- Joins a swing reducer to the top of a 250 mm column and holds the swing's end stop.
- Datum: swing axis and the part's upper face; angles from one column bolt.
- Reducer, from below: 140 mm pilot, 20 mm high; eight M8 threads on a 166 mm circle, the first at 22.5°.
- Column ring, below: six M8 threads on a 221 mm circle from 0°; 8 mm dowels at 30° and 150°.
- A 165 mm hub turns 2 mm above the datum face.
- Stop block, centred at 150°: two feet from 86 mm out along its centre line to the rim, 23 to 44 mm to each side of that line, 6 mm below the datum face. Four M6 screws at 94 and 108 mm out, ±36.5 mm across.
- Between the feet lies a buffer with 30 mm round caps, its axis 100 mm out and 13.5 mm up.
- Crash blow: 20 kN across the block, either way.
- 150 a year.

A disc of 250 × 20 mm does all of it: it matches the column outside and takes the reducer's full pilot inside. It is turned from heavy aluminium tube, which saves boring out the 140 mm middle.

With the hub only 2 mm above, the reducer's screw heads may not stand up. All fourteen M8 screws sit in counterbores 9 mm deep, 1 mm below the surface, with 11 mm of metal under each head.

The crash blow must not rest on the M6 screws. The stop's feet sit in milled seats 6 mm deep, with 0.1 mm of play at the outer end walls and 0.5 mm at the inner ones, so an outer wall always takes the blow. Its flat part is about 25 × 6 mm: 20 kN gives 133 MPa, against some 240 MPa for 6061-T6.

A trough 1.5 mm deep holds the buffer's caps, and its inner edge keeps them from rolling against the hub.

The model, in build123d:

```python
"""Column head. The origin lies on the swing axis in the underside; the brief's datum face is at z = 20."""

import functools
import math
from typing import NamedTuple
from build123d import *

PZ = (0, 0, 1)
NZ = (0, 0, -1)
SIDES = (-1, 1)
FIT = 0.1  # gap of pieces that are set into each other
LEAD_IN = 0.5
PLAY = 0.5  # gap at each of the stop's feet, on the side toward the block's centre line
CORE = {3: 2.5, 4: 3.3, 5: 4.2, 6: 5, 8: 6.8, 10: 8.5, 12: 10.2, 14: 12.5, 16: 14}
CLEAR = {3: 3.4, 4: 4.5, 5: 5.5, 6: 6.6, 8: 9, 10: 11, 12: 13.5, 14: 15.5, 16: 17.5}
COUNTERBORE = {4: 8, 5: 10, 6: 11, 8: 14.5}
DRILL_POINT = 0.3  # height of a 118 degree point, in diameters
COLUMN_D = 250
HEAD_T = 20
RING_CIRCLE = 221
REDUCER_PILOT = 140
REDUCER_CIRCLE = 166
DOG_ANGLE = 60
TROUGH_XS, TROUGH_DEEP = (93.3, 109), 1.5
STOP_IN = 86
STOP_ROOM_R = 5
STOP_FOOT_YS = (23, 44)
STOP_SUNK = 6
STOP_BOLT_XS = (94, 108)
STOP_BOLT_Y = 36.5
SWING_MIDDLE = -90  # middle of the swing, from where the hub's dog stands at DOG_ANGLE
STOP_ANGLE = DOG_ANGLE + SWING_MIDDLE + 180


class Bore(NamedTuple):
    """A drilled hole. thread: its tapped length; sink: a countersink's diameter; head and seat: a counterbore's diameter and depth."""

    at: tuple
    along: tuple
    d: float
    depth: float
    through: bool = True
    tap: int = 0
    thread: float = 0
    sink: float = 0
    head: float = 0
    seat: float = 0
    ream: bool = False


def on_z(z, points):
    return [(x, y, z) for x, y in points]


def grid(us, vs):
    return [(u, v) for u in us for v in vs]


def pair(half, middle=0):
    return (middle - half, middle + half)


def polar(circle, angles, centre=(0, 0)):
    return [(centre[0] + circle / 2 * math.cos(math.radians(a)), centre[1] + circle / 2 * math.sin(math.radians(a))) for a in angles]


def rotated(angle, points):
    return [tuple(Vector(x, y).rotate(Axis.Z, angle))[:2] for x, y in points]


def tapped(m, points, along, depth):
    return [Bore(p, along, CORE[m], depth, tap=m, thread=depth) for p in points]


def counterbored(m, points, along, depth, seat):
    return [Bore(p, along, CLEAR[m], depth, head=COUNTERBORE[m], seat=seat) for p in points]


def reamed(d, points, along, depth, through=True):
    return [Bore(p, along, d, depth, through, ream=True) for p in points]


def facing(at, way, x_way=None):
    """The place of a piece whose z axis points that way."""
    return Location(Plane(at, x_dir=x_way, z_dir=way))


def turned(profile):
    """A body of revolution about z, from (diameter, z) corners."""
    with BuildPart() as body:
        with BuildSketch(Plane.XZ):
            Polygon(*[(d / 2, z) for d, z in profile], align=None)
        revolve(axis=Axis.Z)
    return body.part


@functools.cache
def bore_room(bore):
    mouth = [(bore.d, 0)]
    if bore.sink:
        mouth = [(bore.sink, 0), (bore.d, (bore.sink - bore.d) / 2)]
    if bore.head:
        mouth = [(bore.head, 0), (bore.head, bore.seat), (bore.d, bore.seat)]
    if bore.tap and bore.thread < bore.depth:
        mouth = [(bore.tap, 0), (bore.tap, bore.thread), (bore.d, bore.thread)]
    elif bore.tap:
        return turned([(0, 0), (bore.tap, 0), (bore.tap, bore.depth), (0, bore.depth)])
    return turned([(0, 0), *mouth, (bore.d, bore.depth), (0, bore.depth + (0 if bore.through else DRILL_POINT * bore.d))])


def drill(bores):
    kinds = {}
    for bore in bores:
        kinds.setdefault(bore._replace(at=None, along=None), []).append(facing(bore.at, bore.along))
    for kind, places in kinds.items():
        with Locations(*places):
            add(bore_room(kind), mode=Mode.SUBTRACT)


def cylinder(d, z0, z1, at=(0, 0), mode=Mode.ADD):
    with Locations((*at, (z0 + z1) / 2)):
        Cylinder(d / 2, abs(z1 - z0), mode=mode)


def rectangle(us, vs, radius=0, mode=Mode.ADD):
    with Locations((sum(us) / 2, sum(vs) / 2)):
        if radius:
            RectangleRounded(abs(us[1] - us[0]), abs(vs[1] - vs[0]), radius, mode=mode)
        else:
            Rectangle(abs(us[1] - us[0]), abs(vs[1] - vs[0]), mode=mode)


def seat_room(d, depth):
    """The room of a bearing seat or pilot bore, from z = 0 inward, with its lead-in."""
    return turned([(0, 0), (d + 2 * LEAD_IN, 0), (d, LEAD_IN), (d, depth), (0, depth)])


def seat(d, depth, at, along):
    with Locations(facing(at, along)):
        add(seat_room(d, depth), mode=Mode.SUBTRACT)


RING_BOLTS, RING_PINS = polar(RING_CIRCLE, range(0, 360, 60)), polar(RING_CIRCLE, (30, 150))
REDUCER_BOLTS = polar(REDUCER_CIRCLE, [22.5 + 45 * k for k in range(8)])
STOP_BLOCK_BOLTS = grid(STOP_BOLT_XS, pair(STOP_BOLT_Y))
SWING_STOP_BOLTS = rotated(STOP_ANGLE, STOP_BLOCK_BOLTS)
HEAD_SEAT = 9
HEAD_HOLES = counterbored(8, on_z(HEAD_T, RING_BOLTS + REDUCER_BOLTS), NZ, HEAD_T, HEAD_SEAT) + reamed(8, on_z(HEAD_T, RING_PINS), NZ, HEAD_T)
HEAD_STOP_HOLES = tapped(6, on_z(HEAD_T, SWING_STOP_BOLTS), NZ, HEAD_T)
STOP_SEAT_X, STOP_SEAT_YS = STOP_IN - FIT, (STOP_FOOT_YS[0] - PLAY, STOP_FOOT_YS[1] + FIT)

under_stop = Plane.XY.offset(HEAD_T).rotated((0, 0, STOP_ANGLE))
with BuildPart() as head:
    cylinder(COLUMN_D, 0, HEAD_T)
    chamfer(head.edges().filter_by(GeomType.CIRCLE).sort_by(Axis.Z)[-1], 1)
    seat(REDUCER_PILOT, HEAD_T, (0, 0, 0), PZ)
    with BuildSketch(under_stop):  # seats of the stop block's feet, whose end walls take the blow
        for s in SIDES:
            rectangle((STOP_SEAT_X, COLUMN_D), [s * y for y in STOP_SEAT_YS], STOP_ROOM_R)
    extrude(amount=-STOP_SUNK, mode=Mode.SUBTRACT)
    with BuildSketch(under_stop):  # trough of the buffer, whose inner edge keeps the caps off the hub
        rectangle(TROUGH_XS, pair(STOP_BOLT_Y))
    extrude(amount=-TROUGH_DEEP, mode=Mode.SUBTRACT)
    drill(HEAD_HOLES + HEAD_STOP_HOLES)

result = head.part
```
